Ultrapure water leaves a hand-held dispenser through this piece. It forms the lower half of the dispense valve and carries the end filter. Heights are from the underside of the grip.

- The grip closes round it in two halves. Its floor is 2.5 mm thick with a 26.2 mm hole; the room above is 37 mm wide.
- In each half a 4.3 mm pin points at the axis, 7 mm up, and ends 14 mm from it.
- A 316L lid, 36 mm outside and 32 mm inside, closes the valve from 11.5 mm up.
- A plunger with a 5.4 mm rubber face shuts at 13.5 mm and lifts 0.9 mm. Its solenoid pulls 5 N.
- Filters need a female G1/4 (ISO 228). Ours has 11.5 mm of thread, then a 10 mm nose 5 mm long. Its 13 × 2 mm ring wants 20% squeeze.
- 1.5 l/min, up to 6 bar, no glue in the water, little water standing below the seat.
- Users lean on it with 80 N and shove it with 50 N.
- 2,000 a year.

Valve seat and filter port share one axis, so I turn both in a single piece. 316L suits ultrapure water and can be welded to the lid, which avoids glue and a further seal. A 31.9 mm spigot centres the lid for welding, and the piece is passivated afterwards.

The orifice is 2.5 mm, which 1.5 l/min passes at 5.1 m/s. Its raised rim is 2.9 mm across, so 6 bar holds the plunger with 0.6 × 6.6 = 4 N, and the solenoid can lift it. From seat to port the bore is only 6.1 mm long and holds 0.03 ml.

The port is 15.9 mm deep. There our filter's nose meets the floor just as the ring is squeezed to 1.6 mm. A 17.8 mm recess keeps the ring from spreading, and the last 2.1 mm are left unthreaded for the tap's run-out.

A 26 mm neck fits the grip's hole and passes a shove into the shells. Two 4.6 mm holes take the pins, which stop it turning when a filter is screwed in and carry a downward pull.

The model, in OpenSCAD:

```openscad
// Outlet. z = 0 is its lower face, 8.5 mm below the underside of the grip. A raised seat above; below, G1/4 for the capsule, a recess that holds its ring in, and room for its thread's run-out.

$fn = 96;
eps = 0.01;

SIDES = [-1, 1];
G14 = [13.16, 1.337];
OUTLET_D = 36;
NECK_D = 26;
LID_Z = 20;
SEAT_Z = 22;
CHAMBER_D = 32;
ORIFICE = 2.5;
NECK_Z = [8.4, 11.8];
KEYING_Z = 15.5;
KEYING = [4.6, 4.5];
RING_GAP = 1.6;
RING_SUNK = 1;
STUD_L = 11.5;
NOSE_L = 5;  // the nose meets the port's floor when the ring is squeezed 20%

function tap_drill(thread) = round((thread[0] - thread[1]) * 10) / 10;

OUTLET_OUTSIDE = [
    [11.5, 0], [12.25, 0.75], [12.25, 4], [14.5, 4], [15, 4.5], [15, NECK_Z[0]], [NECK_D / 2, NECK_Z[0]],
    [NECK_D / 2, NECK_Z[1]], [OUTLET_D / 2, NECK_Z[1]], [OUTLET_D / 2, LID_Z]
];
OUTLET_SEAT = [
    [CHAMBER_D / 2 - 0.05, LID_Z], [CHAMBER_D / 2 - 0.05, SEAT_Z - 1],
    [ORIFICE / 2 + 0.8, SEAT_Z - 1], [ORIFICE / 2 + 0.2, SEAT_Z]
];
PORT_FLOOR = STUD_L + NOSE_L + RING_SUNK - RING_GAP;
PORT_TAPPED = PORT_FLOOR - 2.1;
PORT_STEPS = [[17.8, RING_SUNK], [13.5, RING_SUNK + 1.2]];

// A round hole, up from z = 0.
module bore(d, depth) {
    translate([0, 0, -eps])
        cylinder(d = d, h = depth + eps);
}

// A blind hole with its drill's point.
module drilled(d, depth) {
    rotate_extrude()
        polygon([[0, -eps], [d / 2, -eps], [d / 2, depth], [0, depth + 0.3 * d]]);
}

module turned(outside, inside) {
    rotate_extrude()
        polygon(concat(outside, inside));
}

module outlet() {
    difference() {
        turned(concat(OUTLET_OUTSIDE, OUTLET_SEAT), [[ORIFICE / 2, SEAT_Z], [ORIFICE / 2, 0]]);

        for (step = concat(PORT_STEPS, [[G14[0], PORT_TAPPED], [tap_drill(G14), PORT_FLOOR]]))
            bore(step[0], step[1]);

        for (s = SIDES)
            translate([0, s * OUTLET_D / 2, KEYING_Z])
                rotate([s * 90, 0, 0])
                    drilled(KEYING[0], KEYING[1]);
    }
}

outlet();
```
